The return spring of a badge reel works between a fixed post and the drum that turns round it.

- Post: a tube 6.6 mm outside and 4.8 mm inside, with a slit about 1 mm wide open to its tip. A boss of 4.2 mm diameter fills its middle.
- Drum: 22.8 mm inside diameter. A horn 0.9 mm thick stands 0.8 mm off its wall, with its middle at 10.15 mm radius.
- Axial room: 6.3 mm.
- Torque at rest: at least 8 N mm.
- Travel: 7.35 turns from rest. The torque should rise by less than half over it, and the spring must not wind solid.
- Life: 25,000 pulls, indoors, without grease.
- Both ends must hook on by a straight push from the front.

We need 50,000 a year.

A torque that rises little over seven turns calls for a long thin strip, already wound well up at rest. I choose 301 stainless of spring temper, 0.1 x 6 mm and about 1,240 mm long, which gives 0.49 N mm a turn.

At rest it lies in 27 turns, 20 more than its free shape, and gives 9.8 N mm. Full travel brings 13.4 N mm, a rise of 37%. Wound solid on the post it would make about 38 turns, so some 3.6 are spare.

The stress at full travel is 6 x 13.4 / (6 x 0.1²) = 1,340 MPa. That needs the full spring temper, and life must be proven on samples because the coils rub.

Each end turns back through 180° at 0.6 mm radius, six thicknesses, so the hard strip bends without cracking. The inner hook passes through the slit and lies along the inside of the tube. The outer one closes round the horn with a 1.5 mm leg.

CAD program (CadQuery, mm):

```python
"""Spiral spring."""

from math import copysign, cos, radians, sin
import cadquery as cq

ARBOR_D = 6.6
DRUM_D = 24.6
SPOOL_WALL = 0.9
HORN_T = 0.9
HORN_GAP = 0.8
STRIP_T, STRIP_W, HOOK_R, HOOK_L, TAIL_ARC = 0.1, 6, 0.6, 1.5, 40
TURNS, COIL_OFF = 27, 0.8  # the horn pushes the coil off the axis, to the far wall
ARBOR_R, HORN_R = (ARBOR_D - HORN_T) / 2, DRUM_D / 2 - SPOOL_WALL - HORN_GAP - HORN_T / 2  # middles of the two hooked walls
TAIL_R, COIL_IN, COIL_OUT = ARBOR_R - HOOK_R, ARBOR_R + HOOK_R, HORN_R - HOOK_R
COIL = [COIL_OFF + COIL_IN + (COIL_OUT - COIL_IN) * (i + 0.5) / (2 * TURNS) for i in range(2 * TURNS)]
SPRING_HEADING = TAIL_ARC  # degrees from +x
SPRING_START = (-TAIL_R * sin(radians(SPRING_HEADING)), TAIL_R * cos(radians(SPRING_HEADING)))
SPRING_PATH = [(0, -TAIL_ARC, TAIL_R), (0, 180, HOOK_R), *[(0, 180, r) for r in COIL], (0, -180, HOOK_R), (HOOK_L, 0, 0)]


def beside(station, distance):
    """The point at a distance to the left of a station (x, y, heading)."""
    x, y, heading = station
    return (x - distance * sin(radians(heading)), y + distance * cos(radians(heading)))


def centre_line(start, heading, path):
    """A strip's line in XY from rows of (straight, angle to the left, radius):
    its start, then the middle and the end of each piece, as (x, y, heading)."""
    stations = [(*start, heading)]
    for straight, angle, radius in path:
        if straight:
            x, y, heading = stations[-1]
            for length in (straight / 2, straight):
                stations.append((x + length * cos(radians(heading)), y + length * sin(radians(heading)), heading))
        if angle:
            heading = stations[-1][2]
            r = copysign(radius, angle)
            centre = beside(stations[-1], r)
            for turned in (heading + angle / 2, heading + angle):
                stations.append((*beside((*centre, turned), -r), turned))
    return stations


line = centre_line(SPRING_START, SPRING_HEADING, SPRING_PATH)

# up the left side of the strip and back down the right
outline = cq.Workplane("XY", origin=(0, 0, -STRIP_W / 2)).moveTo(*beside(line[0], -STRIP_T / 2))
for stations, side in ((line, STRIP_T / 2), (line[::-1], -STRIP_T / 2)):
    outline = outline.lineTo(*beside(stations[0], side))
    for middle, end in zip(stations[1::2], stations[2::2]):
        if middle[2] == end[2]:
            outline = outline.lineTo(*beside(end, side))
        else:
            outline = outline.threePointArc(beside(middle, side), beside(end, side))

result = outline.close().extrude(STRIP_W)
```
